- Closes the top of a robot's cabinet and holds its touch screen for a standing person. 300 a year; no budget for a large injection mould.
- Datum: middle of the cabinet's 500 square, on the upper face of its top sheet; x ahead. The sheet ends at x = 125.
- Cabinet: 500 square, corners cut by 100 in front and 50 behind. Walls end 2 below the datum, the front wall 166 below. From x = 132 ahead the flank walls end 12 below, and the corner walls slope from there down to the front wall's edge. Sensors on the front corners, 172 below and lower, stay free.
- Mist pipe: diameter 75 at x = -80. Four M5 screws on a 190 square round it clamp a mast onto the cover; a shove presses 145 N at each.
- Ten bosses, diameter 20 and 29.9 high, are cemented under the cover and stand on the top sheet: one round each of these screws, the others at x = -185 and -119, y = ±190, and at x = 105, y = ±115.
- Screen: glass 231 × 157, four fixings 266 × 120, outer frame 296 × 194.
- Stop button and lamp: 16 mm barrels at x = -152, y = ±190.
- Four microphones 36 apart across the robot, at x = 95.
- Wiped with disinfectant.

Without a large mould, a shell of this size is vacuum formed. ABS forms well, and paint gives the finish. The process asks for 3 degrees of draft and round edges, here 8; the wall is 3.1.

The cover stands 6 outside the cabinet and laps 5 over its walls, and still 0.6 where they step down at x = 132, so wiping water runs off outside. Its top is 33 above the datum: 3.1 of wall and 29.9 of boss. So the mast's screws press through the bosses on the top sheet, and don't bend the shell.

In front it becomes a hood, 30 degrees from upright, for a person looking down. The hood's edge drops to 186 below the datum and laps the low front wall by 20. It rises toward the flanks and leaves the corner sensors free.

The screen window is 234 × 160, 1.5 larger than the glass all round. An 80 hole clears the mist pipe. Window, rim and holes are routed or drilled after forming, so the tool stays simple.

The part in build123d (millimetres):

```python
"""Top cover. The origin lies in its top face, 33 above the brief's datum; RIM_Z, TOP_Z and HOOD_LOW are heights above the floor."""

import math
from functools import cache
from build123d import *

HALF, FRONT_CHAMFER, REAR_CHAMFER = 250, 100, 50
RIM_Z, TOP_Z = 1080, 1120  # lower edge and top of the black cover
CLEAR = {3: 3.4, 4: 4.5, 5: 5.5, 6: 6.6, 10: 11}  # ISO 273 clearance holes
SHELL_T = 3.1
COVER_OVER, COVER_R, COVER_DRAFT = 6, 8, 3
HOOD_X, HOOD_LEAN, HOOD_KINK, HOOD_LOW = 150, 30, 128, 901
SCREEN_DOWN = 107
GLASS = (231, 157)
SCREEN_HOLES = (266, 120)
WINDOW_R = 4
HOOD_WINDOW, SCREEN_PILOT, FITTING_HOLE, MIC_HOLE = (GLASS[0] + 3, GLASS[1] + 3), 2.2, 16.25, 3
NECK_X = -80
NECK_SCREWS = 190
MICS = [(95, y) for y in (-54, -18, 18, 54)]
RISER_HOLE = 80
UP = (0, 0, 1)
AHEAD = (1, 0, 0)
SIDES = (-1, 1)  # right, left
CUT = Mode.SUBTRACT


def tan(degrees):
    return math.tan(math.radians(degrees))


def facing(point, way):
    """A place whose z points that way; on an upright face its y points up."""
    way = Vector(way).normalized()
    return Location(Plane(point, x_dir=AHEAD if abs(way.Z) > 0.99 else Vector(UP).cross(way), z_dir=way))


def grid(width, height):
    return sorted({(i * width / 2, j * height / 2) for i in SIDES for j in SIDES})


def spread(places, points, z=0, flip=False):
    """The same points on each of the places."""
    return [place * Pos(x, y, z) * Rot(180 * flip, 0, 0) for place in places for x, y in points]


def plan(grow=0):
    """The eight corners of the body, from the rear end of the right flank forward and round."""
    h, front, rear = HALF + grow, *(c + grow * (2 - math.sqrt(2)) for c in (FRONT_CHAMFER, REAR_CHAMFER))
    return [(rear - h, -h), (h - front, -h), (h, front - h), (h, h - front), (h - front, h), (rear - h, h), (-h, h - rear), (-h, rear - h)]


COVER_AT = Pos(0, 0, TOP_Z)
HOOD = facing((HOOD_X, 0, TOP_Z), (1, 0, tan(HOOD_LEAN)))
SCREEN = HOOD * Pos(0, -SCREEN_DOWN, 0)
STOP_BUTTON, BEACON = Pos(-152, -190, TOP_Z), Pos(-152, 190, TOP_Z)


def holes(places, d, datum=Location(), deep=6):
    """Holes at places of the product, in a piece that stands at datum."""
    with Locations(*[datum.inverse() * (p if isinstance(p, Location) else Pos(*p, datum.position.Z)) for p in places]):
        Cylinder(d / 2, 2 * deep, mode=CUT)


def window(place, width, height, radius, deep=6, mode=CUT):
    with BuildSketch(Plane(place)) as outline:
        RectangleRounded(width, height, radius)
    extrude(outline.sketch, deep, both=True, mode=mode)


def prism(points, plane, amount, mode=Mode.ADD, both=False):
    with BuildSketch(plane) as outline:
        Polygon(*points, align=None)
    extrude(outline.sketch, amount, dir=plane.z_dir, both=both, mode=mode)


def rim_cut(reach=2 * HALF):
    """All that lies under the cover's lower edge, seen from the side."""
    fall = (RIM_Z - HOOD_LOW) / (HALF + COVER_OVER - HOOD_KINK)
    return [(-reach, RIM_Z - TOP_Z), (-reach, -2 * reach), (reach, -2 * reach), (reach, RIM_Z - TOP_Z - fall * (reach - HOOD_KINK)), (HOOD_KINK, RIM_Z - TOP_Z)]


@cache
def cover_body(wall):
    """The cover's outside, or with wall its inside; the origin lies in its top face."""
    deep, core = TOP_Z - HOOD_LOW + 10, plan(COVER_OVER - COVER_R)
    front, rest = ((deep - (TOP_Z - z)) * tan(COVER_DRAFT) for z in (HOOD_LOW, RIM_Z))  # each wall has its size at its own lower edge
    foot = [(x + (front if k in (2, 3) else -rest if x < 0 else 1), y + (0 if k in (2, 3) else math.copysign(rest, y))) for k, (x, y) in enumerate(core)]
    with BuildPart() as body:
        with BuildSketch(Plane.XY.offset(-deep)):
            Polygon(*foot, align=None)
        extrude(amount=deep - COVER_R, taper=COVER_DRAFT)
        split(bisect_by=Plane(COVER_AT.inverse() * HOOD).offset(-COVER_R), keep=Keep.BOTTOM)
        offset(amount=COVER_R - wall, kind=Kind.ARC)
    return body.part


with BuildPart() as cover:
    add(cover_body(0))
    add(cover_body(SHELL_T), mode=CUT)
    prism(rim_cut(), Plane.XZ, 2 * HALF, CUT, both=True)
    window(COVER_AT.inverse() * SCREEN, *HOOD_WINDOW, WINDOW_R, 5)
    holes(spread([SCREEN], grid(*SCREEN_HOLES)), SCREEN_PILOT, COVER_AT, 4)
    holes([(NECK_X, 0)], RISER_HOLE, COVER_AT)
    holes([(NECK_X + x, y) for x, y in grid(NECK_SCREWS, NECK_SCREWS)], CLEAR[5], COVER_AT)
    holes([STOP_BUTTON, BEACON], FITTING_HOLE, COVER_AT)
    holes(MICS, MIC_HOLE, COVER_AT)

result = cover.part
```
